This piece carries a vortex sensor and a display neck on top of a flow tube. Heights are from the pipe's axis; x runs with the flow.

- Tube: 60.3 outside, 50 bore, with a 14.4 mm hole through the top wall at x = 0.
- Sensor: a 9 mm stem down the centre into the bore. Its collar, 32 across and 6 thick, seats at height 42, held by four M5 screws at 18 (along x) by 14; their heads end at 53.6. A graphite ring 11.2 x 15.8 x 2 under the collar must end up 1.5 thick.
- Neck: foot 50 x 42 at height 54, four M5 screws at 39 x 26, and an O-ring 35 x 1.5 against weather.
- Breather: M5, thread 4 long, to drain the space round the collar.

The bore holds 24 bar on test at up to 180 °C in service. The sensor's screws pull 13 kN in all; leaning on the head puts 63 N m on the neck's foot. 3,000 a year.

The pad is welded to the tube, so it is 304. An investment casting gives the saddle and pilot near to shape. Seats and threads are machined after welding, when nothing can pull them out of true.

The 14 mm pilot reaches the bore and locates the pad. The heels stop at height 25.5, above the curve of the tube, which leaves a groove for the weld.

A 32.4 mm well, 12 deep, takes the collar and its screw heads. In its floor a 16 mm seat, 1.5 deep, shuts the graphite in, so the collar lands on metal and the squeeze is fixed. An 11 mm recess clears the stem by 1 mm. The web between this seat and the screw holes is only 0.9 mm: the price of a small collar.

The O-ring's groove is 1.15 deep, a 23% squeeze. The breather's hole enters from the back, 0.5 above the well's floor.

The part in CadQuery (millimetres):

```python
"""Sensor pad."""

import cadquery as cq

PITCH = {3: 0.5, 4: 0.7, 5: 0.8, 6: 1, 10: 1, 20: 1.5, 64: 1, 72: 1.5}
LENGTH = 200
BORE = 50
TUBE_D = 60.3
PAD_L, PAD_W, PAD_TOP, PAD_CORNER = 50, 42, 54, 2
PAD_HEEL = 25.5
PILOT_D = 14
FOOT_SCREWS, FOOT_TAP = (39, 26), 9.5
FOOT_RING, FOOT_CORD, FOOT_GROOVE = 35, 1.5, (2, 1.15)  # the weather seal under the neck, and its groove's width and depth
VENT_Z = 45
RECESS_D, WELL_D, WELL_Z, PROBE_SCREWS, PROBE_TAP = 11, 32.4, 42, (18, 14), 8  # the probe fits only edge-on to the flow
SEAT_D = 16
SEAT_H = 1.5


def drill_depth(d, thread):
    return thread + 1.5 * PITCH[d] + 0.1


def bore(places, d, depth):
    """A hole down from each point of a workplane."""
    return places.circle(d / 2).extrude(-depth)


def tapped(places, d, thread):
    """A blind tapped hole down from each point of a workplane."""
    return bore(places, d, thread).union(bore(places, d - PITCH[d], drill_depth(d, thread)))


def along_pipe(d):
    return cq.Workplane("YZ").circle(d / 2).extrude(LENGTH / 2, both=True)


def pad_casting():
    pilot = cq.Workplane("XY").circle(PILOT_D / 2).extrude(WELL_Z)
    return (
        cq.Workplane("XY", origin=(0, 0, PAD_HEEL))
        .rect(PAD_L, PAD_W)
        .extrude(PAD_TOP - PAD_HEEL)
        .edges("|Z")
        .fillet(PAD_CORNER)
        .cut(along_pipe(TUBE_D))
        .union(pilot)
        .cut(along_pipe(BORE))
    )


ring, (width, depth) = FOOT_RING + FOOT_CORD, FOOT_GROOVE
top = cq.Workplane("XY", origin=(0, 0, PAD_TOP))
well_floor = cq.Workplane("XY", origin=(0, 0, WELL_Z))
vent_place = cq.Workplane("ZX", origin=(0, PAD_W / 2, VENT_Z))

groove = top.circle((ring + width) / 2).circle((ring - width) / 2).extrude(-depth)

result = (
    pad_casting()
    .cut(bore(top, WELL_D, PAD_TOP - WELL_Z))
    .cut(bore(top, RECESS_D, PAD_TOP))
    .cut(tapped(top.rarray(*FOOT_SCREWS, 2, 2), 5, FOOT_TAP))
    .cut(bore(well_floor, SEAT_D, SEAT_H))
    .cut(tapped(well_floor.rarray(*PROBE_SCREWS, 2, 2), 5, PROBE_TAP))
    .cut(groove)
    .cut(bore(vent_place, 5, PAD_W / 4))
)
```
